A push caddy for a pool robot needs a left-hand member that ties its wheel axle to the welded steel frame and supports a plastic base.

Datum: floor level under the axle, in the caddy's middle plane; x forward, y left, z up.

- Axle: 12 mm, stainless steel 304, along y at x 0, z 90, to be welded in. It runs through to the other side.
- Post: upright 30 mm steel tube at x 193, y 235.
- Frame: 25 mm steel cross tube at x 220.5, z 65.
- The base's underside lies at z 125, with M5 screws at x 38 and 128, y 200.
- The wheel starts at y 258.
- Load: 480 N upward at the axle, shock included.
- Wet, chlorinated surroundings; coated together with the frame.
- 2,000 a year.

The load is upright and the parts to be joined lie along one plane, so a flat plate on edge does most of the work. I cut it by laser from 3 mm S235, which welds to the frame and, with 309L wire, to the stainless axle, and fold it once.

The plate stands at y 217 to 220, against the post's inner side. At the post the moment is 480 N x 193 mm = 93 N·m. The section there is about 76 mm high, which gives some 32 MPa for the web alone. Toward the axle the load's lever shrinks, so the lower edge rises.

At its front end a quarter-round notch of 12.5 mm radius cradles the cross tube and locates the strut for welding. The axle hole is 12.3 mm.

The top edge folds inward into a 32 mm flange, 228 mm long, with its face at z 125. Two 5.4 mm holes take the base's screws, and the fold stiffens the plate sideways.

The part in CadQuery (millimetres):

```python
"""Axle strut left. Here x 0 lies 538 in front of the axle; y and z are the brief's."""

import math
import cadquery as cq

WALL = 3
AXLE_D = 12
DECK_Z = 80
DECK_T = 2.5
FRAME_D = 25
FRAME_Z = DECK_Z - DECK_T - FRAME_D / 2
POST_X = -345
POST_Y = 235
POST_D = 30
CADDY_WHEEL = (-538, 90)
STRUT_T, BASE_Z = 3, 128
BASE_SCREWS = [(x, -200) for x in (-410, -500)]

FRAME_REAR = POST_X + (POST_D + FRAME_D) / 2
ROD_HALF = POST_Y - POST_D / 2
STRUT_FLANGE = 32


def make_axle_strut_right():
    """Welded to post and frame; its flange carries the rear base."""
    x0, x1, top = CADDY_WHEEL[0] - 20, FRAME_REAR - FRAME_D / 2, BASE_Z - WALL
    low, bend = top - 2 * STRUT_T, 2 * STRUT_T - ROD_HALF
    bottom = CADDY_WHEEL[1] - 18
    c = math.sqrt(0.5)

    web = (
        cq.Workplane("XZ", origin=(0, -ROD_HALF, 0))
        .moveTo(x1, low)
        .lineTo(x0, low)
        .lineTo(x0, bottom + 10)
        .threePointArc((x0 + 10 * (1 - c), bottom + 10 * (1 - c)), (x0 + 10, bottom))
        .lineTo(CADDY_WHEEL[0] + 30, bottom)
        .lineTo(FRAME_REAR, FRAME_Z - 20)
        .lineTo(FRAME_REAR, FRAME_Z - FRAME_D / 2)
        .threePointArc((FRAME_REAR - c * FRAME_D / 2, FRAME_Z - c * FRAME_D / 2), (x1, FRAME_Z))  # cradles the frame's tube
        .close()
        .moveTo(*CADDY_WHEEL)
        .circle((AXLE_D + 0.3) / 2)
        .extrude(-STRUT_T)
    )
    flange = (
        cq.Workplane("YZ", origin=(x0, 0, 0))
        .moveTo(-ROD_HALF, low)
        .threePointArc((bend - 2 * STRUT_T * c, low + 2 * STRUT_T * c), (bend, top))
        .lineTo(STRUT_FLANGE - ROD_HALF, top)
        .lineTo(STRUT_FLANGE - ROD_HALF, top - STRUT_T)
        .lineTo(bend, top - STRUT_T)
        .threePointArc((bend - STRUT_T * c, low + STRUT_T * c), (STRUT_T - ROD_HALF, low))
        .close()
        .extrude(x1 - x0)
    )
    screws = cq.Workplane("XY", origin=(0, 0, top)).pushPoints(BASE_SCREWS).circle(5.4 / 2).extrude(-5)
    return web.union(flange).cut(screws)


result = make_axle_strut_right().mirror("XZ")
```
